Two a year are needed of the joint piece between shank and foot of a walking robot, on which the foot both rolls and pitches about axes that cross at one point. From that point, the shank's lugs stand 16.1 mm ahead and behind, with needle bushes for a hardened 10 mm pin and a 0.95 mm thrust washer inside each; the foot's bearings (10 × 26 × 8 mm) lie 32 to 40 mm out on either side, each held by a shoulder screw of 10 × 16 mm with 10 mm of M8 thread and spaced by a 2.5 mm ring. The roll pin must turn with this piece, and body weight plus the pull of the ankle's links can reach 3.6 kN downward.

Both axes have to meet in one solid piece, so I mill it from a 7075 block, 24 mm high, and ream the seats. The body is 30 mm long between the thrust washers, which leaves 0.3 mm of end play between the lugs.

The roll pin goes right through, and an M4 set screw from below locks it. A second through pin for pitch would have to cross the first. Each side therefore gets its own shoulder screw, in a 10 mm seat 5.5 mm deep with an M8 thread behind it. The seat carries the side load and the thread only clamps. About 3 mm of metal remains between the drilled hole's full diameter and the pin, and about 1.2 mm at the tip of a 118° drill point.

The arms narrow to 20 mm and end 29.5 mm out, where the spacer rings bear. With 1.8 kN on each bearing, 36 mm from the centre, the middle section sees 65 N m. Weakened by the pin's bore and the set screw, it stays under 30 MPa.

The model, in FreeCAD:

```python
"""Ankle cross."""

import FreeCAD as App
import Part
from FreeCAD import Vector

LEAD = 0.5  # lead-in of bores, seats and spigots
PITCHES = {3: 0.5, 4: 0.7, 5: 0.8, 6: 1, 8: 1.25, 10: 1.5, 16: 1}
CROSS_HALF, CROSS_ARM, CROSS_H = 15, 29.5, 24
NEEDLE, ANKLE_BEARING = (10, 14, 10), (10, 26, 8)
WAYS = {"+x": Vector(1, 0, 0), "+y": Vector(0, 1, 0), "-y": Vector(0, -1, 0), "-z": Vector(0, 0, -1)}


def hole(shape, way, level, d, depth, lead=0):
    """Cuts a hole in the middle of the face which looks that way, at that distance from the origin."""
    start, inward = WAYS[way] * level, WAYS[way] * -1
    shape = shape.cut(Part.makeCylinder(d / 2, depth, start, inward))
    if lead:
        shape = shape.cut(Part.makeCone(d / 2 + lead, d / 2, lead, start, inward))
    return shape


def tapped(shape, way, level, m, depth, through=False):
    """Threads at their major diameter; a blind one is drilled three pitches deeper."""
    shape = hole(shape, way, level, m, depth)
    if not through:
        shape = hole(shape, way, level, m - PITCHES[m], depth + 3 * PITCHES[m])
    return shape


STUD_SEAT = 5.5  # depth of the shoulder screws' seats

waist = CROSS_H / 2
quarter = [(CROSS_HALF, waist), (10, waist + 5), (10, CROSS_ARM)]
half = [(x, -y) for x, y in quarter[::-1]] + quarter
corners = half + [(-x, -y) for x, y in half]
outline = Part.makePolygon([Vector(x, y, -waist) for x, y in corners + corners[:1]])
cross = Part.Face(outline).extrude(Vector(0, 0, CROSS_H))

inner_corners = [
    e
    for e in cross.Edges
    if abs(abs(e.CenterOfMass.x) - 10) < 0.01
    and abs(abs(e.CenterOfMass.y) - (waist + 5)) < 0.01
    and abs(e.CenterOfMass.z) < 0.01
]
cross = cross.makeFillet(6, inner_corners)

cross = hole(cross, "+x", CROSS_HALF, NEEDLE[0], 2 * CROSS_HALF, LEAD)
for way in ("+y", "-y"):
    cross = hole(cross, way, CROSS_ARM, ANKLE_BEARING[0], STUD_SEAT, LEAD)
    cross = tapped(cross, way, CROSS_ARM - STUD_SEAT, 8, 12)
cross = tapped(cross, "-z", waist, 4, waist - 4, through=True)  # locks the roll pin

result = cross
Part.show(result)
```
